A motor-driven ornament has a closed wooden box, and three moving wires rise through its top. Design that top. The datum is the box centre, x along it, y to the back, in mm.

- Box outline 112 × 70. Wall tabs 5 thick rise 5 into the top: 28 wide at the middle of the long sides, 14 wide at the middle of the ends.
- Wires 0.8 thick sweep x = −15.8 to −12.3, 9.2 to 10.7 and 30.1 to 32.7, all within y = −2 to 8. Each ends in an eye 4 wide that must pass from below.
- Two upright posts, 6 × 26 in plan, stand at x = −27 and 45, y = 3, and are fixed from below.
- A toggle switch at (−44, 10) has an 8 × 13 body and an M6 neck 8 long. Its washer and nut need 5 of that above the top.
- A hand on the animal can put 5 N into a wire.
- 300 a year, indoors, on show.

Walnut 5 mm thick, routed underside first, suits a visible panel with work on both faces. Notches 28.1 and 14.1 mm wide take the wall tabs with 0.1 mm for glue, and twelve 0.9 mm holes guide 1 mm pins into the walls.

Three slots, 6 × 26 mm, pass the eyes and give the wires far more length than their sway needs. Across the slot the room is tighter, so the slots have a pitch of 23 mm, which leaves every wire at least 1.1 mm on each side. At 22 mm the wire at the negative end would come within 0.2 mm of the side and might brush it.

The switch neck is 8 mm long and needs 5 mm above the lid, so only 3 mm of wood can stay under the nut. A pocket 2 mm deep gives that. At 8.4 mm wide it also stops the 8 mm body from turning when the nut is tightened.

The post screws are countersunk from below, so none shows on top.

The part in CadQuery (millimetres):

```python
"""Lid."""

import math

import cadquery as cq

BOX_W = 112
BOX_D = 70
WALL = 5
IN_X = BOX_W / 2 - WALL
IN_Y = BOX_D / 2 - WALL
LONG_TAB = 28
END_TAB = 14
FIT, EASE = 0.1, 0.5  # glue play of a joint; the eased edges of the box
RELIEF_D = 1.6  # the cutter runs into each inside corner so that the finger seats
NAIL_PILOT = 0.9
LID_NAILS = [(sx * x, sy * y) for x, y in ((48, IN_Y + WALL / 2), (25, IN_Y + WALL / 2), (IN_X + WALL / 2, 20)) for sx in (-1, 1) for sy in (-1, 1)]
SMALL_SCREW = (2, 14)  # the post screws: diameter and length
CLEAR = 0.2
MID_X, MID_Y = 9, 3  # the middle slot's centre, midway between the posts
SLOT_W, SLOT_L, SLOT_PITCH = 6, 26, 23  # the pitch keeps every wire at least 1.1 from its slot's sides
BRIDGE_W = 78
BRIDGE_T = 6
POST_X = (BRIDGE_W - BRIDGE_T) / 2
POSTS = [(MID_X + side * POST_X, MID_Y) for side in (-1, 1)]
SWITCH_AT, SWITCH_BODY, SWITCH_SINK = (-44, 10), (8, 13, 10), 2
BUSH_M = 6


def inside_corners():
    """Centres of the corner reliefs of the lid's outline."""
    shift = (RELIEF_D / 2 - 0.05) / math.sqrt(2)
    long, end = (LONG_TAB + FIT) / 2, (END_TAB + FIT) / 2
    quarter = [(long - shift, IN_Y + shift), (IN_X + shift, end - shift)]
    return [(sx * x, sy * y) for x, y in quarter for sx in (-1, 1) for sy in (-1, 1)]


def lid_board():
    """The lid, inner face on z = 0, with the edges eased that become the box's own."""
    return (
        cq.Workplane("XY")
        .box(BOX_W, BOX_D, WALL, centered=(True, True, False))
        .faces(">Z")
        .edges()
        .chamfer(EASE)
        .pushPoints([(0, -(IN_Y + WALL / 2)), (0, IN_Y + WALL / 2)])
        .rect(LONG_TAB + FIT, WALL)
        .cutBlind(WALL)
        .pushPoints([(-(IN_X + WALL / 2), 0), (IN_X + WALL / 2, 0)])
        .rect(WALL, END_TAB + FIT)
        .cutBlind(WALL)
        .pushPoints(inside_corners())
        .circle(RELIEF_D / 2)
        .cutBlind(WALL)
    )


def lid_slots():
    return (
        cq.Workplane("XY")
        .center(MID_X, MID_Y)
        .rarray(SLOT_PITCH, 1, 3, 1)
        .rect(SLOT_W, SLOT_L)
        .extrude(WALL)
        .edges("|Z")
        .fillet(2)
    )


def switch_pocket():
    return (
        cq.Workplane("XY")
        .center(*SWITCH_AT)  # keeps the toggle from turning
        .rect(SWITCH_BODY[0] + 0.4, SWITCH_BODY[1] + 3)
        .extrude(SWITCH_SINK)
        .edges("|Z")
        .fillet(1.6)
    )


lid = (
    lid_board()
    .cut(lid_slots())
    .pushPoints(LID_NAILS)
    .circle(NAIL_PILOT / 2)
    .cutBlind(WALL)
    .pushPoints([SWITCH_AT])
    .circle((BUSH_M + CLEAR) / 2)
    .cutBlind(WALL)
    .cut(switch_pocket())
    # the screws enter from the inner face; this plane looks down, with x and y swapped
    .copyWorkplane(cq.Workplane("YX"))
    .pushPoints([(y, x) for x, y in POSTS])
    .cskHole(SMALL_SCREW[0] + CLEAR, 2 * SMALL_SCREW[0], 90)
)

result = lid
```
